- Seals a screwed plate to the open end of a camera head's housing, once at the top and once at the bottom; IP65 against dust and jets.
- Datum: pan axis; x sideways, y to the rear.
- Plate and housing share an outline 150 wide, from y = −75 to 125. Its corners are bevelled by 30 mm in front and 15 behind.
- The housing's edge is 3 mm wide at its narrowest, with 12 mm round bosses at the screws.
- M4 screws at (±55, −55) and (±48, 118), each through a steel shim 8 mm across and 1 mm thick, which sets the gap.
- The top is opened for service.
- 100 a year.

The shims hold the plates 1 mm apart, so 1.5 mm closed-cell foam is squeezed by a third and cannot be crushed by overtightened screws.

The band is 6 mm wide, twice the housing's narrowest edge, and its spare 3 mm lies inside. Where it is stuck down 1 mm too far out, the edge stays covered; where it is 1 mm too far in, 2 mm of foam still bears on the edge. At each screw it widens to a 16 mm round with an 8 mm hole for the shim. Foam therefore also passes inside the screw, where 2 mm of it bears on the boss, and water that creeps along a thread stays outside the seal.

The outline is symmetrical from left to right, so the same piece fits lid and floor. It is self-adhesive and stays on its plate when the head is opened. A laser cuts it from sheet without a die.

The model, in FreeCAD:

```python
"""Head gasket."""

import math

import FreeCAD as App
import Part
from FreeCAD import Vector

HEAD_X = 75
HEAD_FRONT = -75
HEAD_BACK = 125
HEAD_BEVEL = (30, 15)
SCREW_PORT = 6
SEAM_FOAM, SEAM_W, SEAM_SHIM = 1.5, 6, (4.1, 8, 1)  # the shims leave the foam squeezed by a third
HEAD_PORTS = [(s * x, y) for x, y in ((55, -55), (48, 118)) for s in (-1, 1)]
Z = Vector(0, 0, 1)


def outline(points):
    """A polygon; the third number rounds that corner."""
    corners = []
    for i, (x, y, radius) in enumerate(points):
        p = Vector(x, y, 0)
        before = (Vector(*points[i - 1][:2], 0) - p).normalize()
        after = (Vector(*points[(i + 1) % len(points)][:2], 0) - p).normalize()
        half_angle = before.getAngle(after) / 2
        reach = radius / math.tan(half_angle)
        middle = (before + after).normalize() * (radius / math.sin(half_angle) - radius)
        corners.append((p + before * reach, p + middle, p + after * reach))
    edges = []
    for i, (start, middle, end) in enumerate(corners):
        edges.append(Part.LineSegment(corners[i - 1][2], start).toShape())
        edges.append(Part.Arc(start, middle, end).toShape())
    return Part.Face(Part.Wire(edges))


def drill(shape, points, diameter, depth):
    """Holes up into the face at z = 0."""
    return shape.cut([Part.makeCylinder(diameter / 2, depth, Vector(x, y, 0)) for x, y in points])


def head_outline(side=0, wall=0):
    """The eight-sided plan of the head, so far inside its sides and its other walls."""
    x, front, back = HEAD_X - side, HEAD_FRONT + wall, HEAD_BACK - wall
    a, b = (bevel - side + 0.41 * wall for bevel in HEAD_BEVEL)
    half = [(x - a, front, 4), (x, front + a, 4), (x, back - b, 4), (x - b, back, 4)]
    return outline(half + [(-x, y, r) for x, y, r in half[::-1]])


outside = head_outline()
inside = head_outline(SEAM_W - 1, SEAM_W - 1)
ports = HEAD_PORTS

# the room stays 1 clear of the inside outline and of the rings around the ports
room = inside.makeOffset2D(-1).extrude(Z * SEAM_FOAM)
room = drill(room, ports, 2 * (SCREW_PORT + 2), SEAM_FOAM)

gasket = outside.extrude(Z * SEAM_FOAM).cut(room)
gasket = drill(gasket, ports, SEAM_SHIM[1], SEAM_FOAM)

result = gasket
Part.show(result)
```
